When a toy robot loses a fight, its gun jumps off the shoulder. A spring inside the gun's hollow mounting peg does this by pushing a sliding pin against the bottom of the socket. The pin is the part wanted. Heights are from the peg's lower end.

- Socket's floor: at -0.6 mm with the gun latched.
- Bore of the peg: 3.45 mm at the lower end, narrowing to 3.23 mm at a step at 10.3 mm. Above the step it is 4.7 mm, widening upward.
- Spring: 4 mm outside, 3.3 mm inside, 16 mm long when free, seated at 23.6 mm. Latched it must be 8 mm long, where it gives 3.5 N.
- Stroke: 4 mm, after which the pin must stay in the peg.
- It works dry, for thousands of bursts. One per toy, 100,000 a year.

The spring's seat at 23.6 mm and its length of 8 mm put its lower end at 15.6 mm, so the pin needs a flange there. The flange is 1.3 mm thick, and its underside lies at 14.3 mm. That is 4 mm above the step, which gives the stroke and then catches the pin. At 4.6 mm across it passes the upper bore but not the lower.

Below the flange a 3 mm stem runs 14.9 mm down to the socket's floor. It has 0.23 mm of play at the bore's narrowest place, enough to slide freely without grease. Above the flange a stub of 3 mm, 2 mm long, centres the spring.

Over the stroke the spring falls from 3.5 to 1.75 N, so the pin delivers about 10.5 mJ. Acetal suits a dry slide against a plastic bore. The pin is moulded lying down, parted along its axis, so the long stem needs no draft. Its ends are bevelled by 0.4 mm to find their way in.

The part in CadQuery (millimetres):

```python
"""Gun plunger. The flange stands on z = 0, which is 14.3 mm above the peg's lower end, and the spring on the flange. With tail at 0, nothing more stands on the stub."""

import cadquery as cq

OVERTRAVEL = 0.6
SPRING_LENGTH = 8
PLUNGER_D = 3
PLUNGER_FLANGE = (4.6, 1.3)
TAIL_D = 2
GUN_PEG_Z = 99

GUN_NECK = ((8, 7.4), 118.5, 122.6)  # the neck above the peg: its section, and the heights of its ends from the ground, as in GUN_PEG_Z; the spring's seat is at the upper end
GUN_PLUNGER_Z = GUN_NECK[2] - SPRING_LENGTH - PLUNGER_FLANGE[1]
nose = GUN_PLUNGER_Z - GUN_PEG_Z + OVERTRAVEL
tail = 0

d, thick = PLUNGER_FLANGE
flange = cq.Workplane("XY").circle(d / 2).extrude(thick)
peg = cq.Workplane("XY").circle(PLUNGER_D / 2).extrude(-nose).faces("<Z").edges().chamfer(0.4)
stub = (
    cq.Workplane("XY", origin=(0, 0, thick))
    .circle(PLUNGER_D / 2)
    .extrude(2)
    .faces(">Z")
    .edges()
    .chamfer(0.4)
)
plunger = flange.union(peg).union(stub)
if tail:
    plunger = plunger.union(
        cq.Workplane("XY", origin=(0, 0, thick))
        .circle(TAIL_D / 2)
        .extrude(tail - thick)
        .faces(">Z")
        .edges()
        .chamfer(0.2)
    )

result = plunger
```
